At the elbow of a palletizing arm, a rocker passes the levelling motion from one rod to the next, and any flexing tilts the load. It turns on a fixed shaft through two 50 × 80 × 20 mm tapered bearings, whose outer rings rest on shoulders 245 and 335 mm to the right of the arm's middle, with a 56 × 80 × 8 mm seal inboard and a pressed-in 80 mm cap outboard; from that shaft, one 40 mm rod pin, pressed 45 mm deep, stands 450 mm away at 160° above straight ahead and faces outward from 360 mm, and another stands 465 mm away at 39° and faces inward from 195 mm. The rods run 25 mm beyond those faces and pull or push with up to 10 kN at the rear and 12 kN at the front, indoors among dust and splashes, on 400 machines a year.

The two rods pull on opposite faces, so they twist the piece as well as bend it. A flat plate is weak in that direction. I use a 20 mm web with a 32 mm wide rim along its back edge, 56 mm deep in all. The shape is sand cast in ductile iron, open on one side, so that the pocket needs no core. For that, the sides of the hub and both pin bosses that face the pocket widen from the open back toward the web, by 2°, which is 1.3 mm on the radius over the pocket's 36 mm. If they narrowed toward the web, by 1.2 mm on the radius at the hub and the rear pin and 2.5 mm at the front pin, they would lock the pattern in the sand. Where the hub stands 6 mm out past the plate's lower edge, it narrows away from the back instead, because there the other half of the mould draws off the opposite way.

The hub runs through the plate and sets the bearings' shoulders 90 mm apart, which resists the tipping from both rods. Its 70 mm bore stays as cast between the machined seats.

Each pin has a round boss that reaches from the plate to its rod. Behind the front pin, a 14 mm hole lets a drift push it out. All seats are machined from the two sides. A 112 × 42 mm window opens the web.

The part in FreeCAD (millimetres):

```python
"""Triangle."""

import FreeCAD as App
import Part
from FreeCAD import Vector
from math import acos, atan2, cos, degrees, hypot, pi, radians, sin, tan

REAR_LEVER_L, REAR_LEVER_ANGLE, FRONT_LEVER_L, FRONT_LEVER_ANGLE = 450, 160, 465, 39  # short sides of the two levelling parallelograms
LOWER_ROD_Y = -385
UPPER_ROD_Y = -170
STOCK, DRAFT, LEAD_IN = 4, 2, 0.6
HOUSING_FIT = 0.03
UP = Vector(0, 0, 1)
LEFT = Vector(0, 1, 0)
RIGHT = Vector(0, -1, 0)
AHEAD = Vector(1, 0, 0)


def polar(r, angle):
    return r * cos(radians(angle)), r * sin(radians(angle))


def facing(way, x=0, y=0, z=0):
    """The placement at a point whose z axis looks that way."""
    return App.Placement(Vector(x, y, z), App.Rotation(UP, way))


def flank(side, y, x=0, z=0):
    """The placement that looks outward, y to the left (1) or right (-1) of the arm's middle."""
    return facing(LEFT if side > 0 else RIGHT, x, side * y, z)


REAR_LEVER, FRONT_LEVER = polar(REAR_LEVER_L, REAR_LEVER_ANGLE), polar(FRONT_LEVER_L, FRONT_LEVER_ANGLE)


def belt(circles):
    """The outward angle of each straight of a belt, and its turn round each circle."""
    normals = [atan2(b[1] - a[1], b[0] - a[0]) - acos((a[2] - b[2]) / hypot(b[0] - a[0], b[1] - a[1]))
               for a, b in zip(circles, [*circles[1:], circles[0]])]
    turns = [(normals[k] - normals[k - 1]) % (2 * pi) - 2 * pi * (c[2] < 0) for k, c in enumerate(circles)]
    return normals, turns


def outline(circles, height=0):
    """The face inside a belt that runs anticlockwise round circles (x, y, r); a negative r is a hollow corner."""
    normals, turns = belt(circles)
    arcs = []
    for k, (x, y, r) in enumerate(circles):
        angles = [normals[k - 1] + turns[k] * t for t in (0, 0.5, 1)]
        arcs.append([Vector(x + r * cos(a), y + r * sin(a), height) for a in angles])
    edges = []
    for k, arc in enumerate(arcs):
        edges.append(Part.makeLine(arcs[k - 1][2], arc[0]))
        edges.append(Part.Arc(*arc).toShape())
    return Part.Face(Part.Wire(edges))


def shape(points):
    """The face inside corners (x, y), or (x, y, radius)."""
    corners = [Vector(p[0], p[1], 0) for p in points]
    bends = []
    for k, p in enumerate(points):
        corner = corners[k]
        if len(p) == 2:
            bends.append([corner])
            continue
        radius = p[2]
        before = (corners[k - 1] - corner).normalize()
        after = (corners[(k + 1) % len(corners)] - corner).normalize()
        half = before.getAngle(after) / 2
        inward = (before + after).normalize()
        reach = radius / tan(half)
        bends.append([corner + before * reach, corner + inward * (radius / sin(half) - radius), corner + after * reach])
    edges = []
    for k, bend in enumerate(bends):
        edges.append(Part.makeLine(bends[k - 1][-1], bend[0]))
        if len(bend) == 3:
            edges.append(Part.Arc(*bend).toShape())
    return Part.Face(Part.Wire(edges))


def turned(profile, plane):
    """A profile of (radius, height) corners, revolved about the plane's normal."""
    section = shape(profile)
    section.rotate(Vector(0, 0, 0), AHEAD, 90)
    return section.revolve(Vector(0, 0, 0), UP, 360).transformed(plane.toMatrix())


def boss(plane, d, length, edge=3, stock=STOCK, draft=DRAFT):
    """A cast boss that ends in the plane, with its machining stock, and widens toward its root."""
    return turned([(0, -length), (d / 2 + length * tan(radians(draft)), -length, edge), (d / 2, stock, edge), (0, stock)], plane)


def slab(circles, plane, height, edge):
    """A cast plate inside a belt, drafted from the plane up to height, with a round top edge."""
    draft = radians(DRAFT)
    inset = (edge + (height - edge) * sin(draft)) / cos(draft)  # from the outline to the flat top

    def section(circle, angle):
        """The drafted wall and its round edge, where the belt looks toward angle."""
        x, y, r = circle

        def at(out, z):
            return Vector(x + (r + out) * cos(angle), y + (r + out) * sin(angle), z)

        bend = [at(edge * cos(a) - inset, height - edge + edge * sin(a)) for a in (draft, (draft + pi / 2) / 2, pi / 2)]
        return Part.Wire([Part.makeLine(at(0, 0), bend[0]), Part.Arc(*bend).toShape()])

    normals, turns = belt(circles)
    faces = [outline(circles), outline([(x, y, r - inset) for x, y, r in circles], height)]
    for k, a in enumerate(circles):
        b = circles[(k + 1) % len(circles)]
        axis = UP if turns[k] > 0 else -UP
        corner = section(a, normals[k - 1]).revolve(Vector(a[0], a[1], 0), axis, degrees(abs(turns[k])))
        run = Vector(b[0] - a[0] + (b[2] - a[2]) * cos(normals[k]), b[1] - a[1] + (b[2] - a[2]) * sin(normals[k]), 0)
        straight = section(a, normals[k]).extrude(run)
        faces += corner.Faces + straight.Faces
    return Part.Solid(Part.Shell(faces)).transformed(plane.toMatrix())


def oblong(x0, x1, y0, y1, r):
    return shape([(x0, y0, r), (x1, y0, r), (x1, y1, r), (x0, y1, r)])


def seat(plane, d, depth=0):
    """What a machined face or an open recess takes away."""
    return turned([(0, -depth), (d / 2, -depth), (d / 2, STOCK + 2), (0, STOCK + 2)], plane)


def fit_seat(plane, d, depth):
    """What a fitted bore with its lead-in takes away."""
    r = d / 2
    return turned([(0, -depth), (r, -depth), (r, -LEAD_IN), (r + LEAD_IN, 0), (0, 0)], plane)


def drill(plane, d, depth):
    return turned([(0, -depth - d / 2 / tan(radians(59))), (d / 2, -depth), (d / 2, 1), (0, 1)], plane)


TRIANGLE_BEARING_D = 80
PIN_D, PIN_DEPTH, EYE_OFFSET = 40, 45, 25  # a rod's pin in its boss; the eye's middle from the boss

TRIANGLE = [(0, 22, 84), (*FRONT_LEVER, 44), (70, 190, 90), (-230, 600, -392), (*REAR_LEVER, 41), (-165, 50, 80)]
TRIANGLE_FACE, TRIANGLE_BACK, TRIANGLE_WEB, TRIANGLE_RIM, FRONT_BOSS = 296, 240, 20, 32, 306
TRIANGLE_WINDOW = facing(RIGHT, -56, -TRIANGLE_FACE, 172) * App.Placement(Vector(0, 0, 0), App.Rotation(UP, 12))
HUB_IN, HUB_OUT, HUB_END_D, HUB_BORE = 214, 380, 110, 70
TRIANGLE_SHOULDERS = (245, 335)
REAR_PIN = flank(-1, -LOWER_ROD_Y - EYE_OFFSET, *REAR_LEVER)
FRONT_PIN = facing(LEFT, FRONT_LEVER[0], UPPER_ROD_Y - EYE_OFFSET, FRONT_LEVER[1])


def triangle_skin():
    back, thick = flank(-1, TRIANGLE_BACK), TRIANGLE_FACE - TRIANGLE_BACK
    pocket = slab([(x, z, r - TRIANGLE_RIM) for x, z, r in TRIANGLE], back, thick - TRIANGLE_WEB, 8)
    # The pattern draws by the open back, so hub, rear boss and front boss widen in the pocket toward the web
    pocket = pocket.cut([turned([(0, 0), (r, 0), (r + thick * tan(radians(DRAFT)), thick), (0, thick)], flank(-1, TRIANGLE_BACK, x, z))
                         for x, z, r in ((0, 0, 68), (*REAR_LEVER, 36), (*FRONT_LEVER, 38))])
    hub = turned([(0, HUB_IN - STOCK), (60, HUB_IN - STOCK, 3), (68, TRIANGLE_BACK), (66, TRIANGLE_FACE + 6, 8), (59, TRIANGLE_FACE + 14, 12),
                  (HUB_END_D / 2, HUB_OUT + STOCK), (0, HUB_OUT + STOCK)], flank(-1, 0))
    rear_end = -REAR_PIN.Base.y - TRIANGLE_BACK + STOCK
    rear_boss = turned([(0, 0), (36, 0), (32, rear_end, 3), (0, rear_end)], flank(-1, TRIANGLE_BACK, *REAR_LEVER))
    front_end = -FRONT_PIN.Base.y - TRIANGLE_BACK - STOCK
    front_boss = turned([(0, front_end), (34, front_end, 3), (38, 0), (35, thick - 12), (0, thick - 12)], flank(-1, TRIANGLE_BACK, *FRONT_LEVER))
    part = slab(TRIANGLE, back, thick, 14).cut(pocket)
    for body in (hub, rear_boss, front_boss, boss(flank(-1, FRONT_BOSS, *FRONT_LEVER), 78, 25, 5, stock=0)):
        part = part.fuse(body).removeSplitter()
    return part


def triangle_rooms():
    bore = Part.makeCylinder(HUB_BORE / 2, HUB_OUT - HUB_IN + 20, Vector(0, -HUB_IN + 10, 0), RIGHT)
    window = oblong(-56, 56, -21, 21, 12)
    window.translate(Vector(0, 0, -TRIANGLE_WEB - 6))
    window = window.extrude(Vector(0, 0, TRIANGLE_WEB + 12)).transformed(TRIANGLE_WINDOW.toMatrix())
    return [bore, window]


part = triangle_skin().cut(triangle_rooms())

# Machined faces: hub back, front pin boss, hub end, rear pin boss
part = part.cut([
    seat(facing(LEFT, y=-HUB_IN), 140),
    seat(FRONT_PIN, 84),
    seat(flank(-1, HUB_OUT), 124),
    seat(REAR_PIN, 84)])

# Bearing seats, pin bores and press-out recess
part = part.cut([
    fit_seat(facing(LEFT, y=-HUB_IN), TRIANGLE_BEARING_D - HOUSING_FIT, TRIANGLE_SHOULDERS[0] - HUB_IN),
    fit_seat(FRONT_PIN, PIN_D, PIN_DEPTH + 3),
    fit_seat(flank(-1, HUB_OUT), TRIANGLE_BEARING_D - HOUSING_FIT, HUB_OUT - TRIANGLE_SHOULDERS[1]),
    fit_seat(REAR_PIN, PIN_D, PIN_DEPTH + 3),
    seat(flank(-1, FRONT_BOSS, *FRONT_LEVER), 44, 8)])

# Press-out hole
part = part.cut(drill(flank(-1, FRONT_BOSS - 8, *FRONT_LEVER), 14, 56))

result = part.removeSplitter()
Part.show(result)
```
